A dancing toy of 30 g stands on four feet, and this part provides the front two. It is held in an upright channel on the body's front, 11.7 mm wide, whose floor is the datum for depth and whose lower end is 23.6 mm above the table. A hook at the channel's middle, 29 mm above the table, and a tab that can be curled over at each bottom corner are there to hold it. The feet belong about 27 mm either side of the centre and 27 mm forward of the channel's floor. Each takes a soft boot, 3.9 mm outside, with a 1.0 mm bore 12 mm deep that can stretch and bend. While dancing, one foot may briefly carry the whole 0.3 N. Owners will bend the stance to taste; 50,000 a year, used indoors.

Both feet come from one length of 301 spring wire, bent on a CNC wire former. The bar between them lies across the channel in the hook, and its two uprights rest against the channel's walls, so neither leg can twist in its tab.

The wire is 1.2 mm. With 0.3 N on one foot, 35 mm out from the hip, the stress is 0.3 × 35/(π × 1.2³/32) = 62 MPa and the leg gives about 0.3 mm. Wire of 0.8 mm would give five times as much, and the body would sag as it rocks. Stainless needs no plating where boots and fingers rub.

Below the channel each leg turns 55° forward from straight sideways and slopes down at 22.5°. A 90° knee of 2.6 mm radius then points a short toe at the table, so the boot stands on its end and the knee keeps it from sliding up. The wire's ends are chamfered to enter the boots.

CAD program (CadQuery, mm):

```python
"""Front legs. Heights (z) count from the winding arbor's axis, 34.6 mm above the table, and depths (y) from the channel's floor, with the front at -y."""

from math import cos, radians, sin, tan
import cadquery as cq

ARBOR_HEIGHT = 34.6
LEAD = 0.2  # chamfers on the wire's ends
CHANNEL_W = 11.7
WIRE, WIRE_R = 1.2, 1.5
INNER_X, INNER_Y = (CHANNEL_W - WIRE) / 2, -WIRE / 2
FRONT_LEG = dict(x=INNER_X, y=INNER_Y, bar=-5.4, hip=-12.0, spread=-55, slope=22.5, roll=24)
KNEE_ANGLE, KNEE_R, TOE_L = 90, 2.6, 3.8
BOOT_D = 3.9


def turned(v, axis, angle):
    """A vector square to the unit axis, turned about it."""
    return v * cos(radians(angle)) + axis.cross(v) * sin(radians(angle))


def wire_run(start, heading, toward, moves):
    """The middle line of a formed wire, and the frame (place, heading, toward) after each move."""
    at, heading, toward = cq.Vector(start), cq.Vector(heading), cq.Vector(toward)
    edges, frames = [], []
    for word, size, *more in moves:
        if word == "FEED":
            end = at + heading * size
            edges.append(cq.Edge.makeLine(at, end))
            at = end
        elif word == "TURN":
            toward = turned(toward, heading, size)
        else:
            r = more[0]
            normal = heading.cross(toward)
            centre = at + toward * r
            middle, end = [centre - turned(toward, normal, a) * r for a in (size / 2, size)]
            edges.append(cq.Edge.makeThreePointArc(at, middle, end))
            at, heading, toward = end, turned(heading, normal, size), turned(toward, normal, size)
        frames.append((at, heading, toward))
    return edges, frames


def other_hand(moves):
    return [(m[0], -m[1]) if m[0] == "TURN" else m for m in moves]


def whole_wire(middle, toward, half):
    """Start, heading, toward and moves from tip to tip, of a symmetric wire whose right half is given."""
    at, heading, side = wire_run(middle, (1, 0, 0), toward, half)[1][-1]
    return at, heading * -1, side, [*half[:0:-1], ("FEED", 2 * half[0][1]), *other_hand(half[1:])]


def setback(angle, r=WIRE_R):
    return r * tan(radians(angle / 2))


def leg_wire(x, y, bar, hip, spread, slope, roll):
    """A U with two legs, just long enough to set their boots on the table."""
    def half(length):
        return [("FEED", x - WIRE_R), ("BEND", 90, WIRE_R), ("FEED", bar - hip - WIRE_R - setback(90 - slope)),
                ("TURN", (360 - spread) % 360 - 180), ("BEND", 90 - slope, WIRE_R), ("FEED", length),
                ("TURN", roll % 360 - 180), ("BEND", KNEE_ANGLE, KNEE_R), ("FEED", TOE_L)]
    toe = wire_run((0, y, bar), (1, 0, 0), (0, 0, -1), half(1))[1][-1][0]
    return whole_wire((0, y, bar), (0, 0, -1), half(1 + (toe.z + ARBOR_HEIGHT - BOOT_D / 2) / sin(radians(slope))))


def formed_wire(start, heading, toward, moves):
    path = cq.Wire.assembleEdges(wire_run(start, heading, toward, moves)[0])
    return (
        cq.Workplane(cq.Plane(origin=start, normal=heading))
        .circle(WIRE / 2)
        .sweep(path)
        .faces("%PLANE")
        .edges()
        .chamfer(LEAD)
    )


result = formed_wire(*leg_wire(**FRONT_LEG))
```
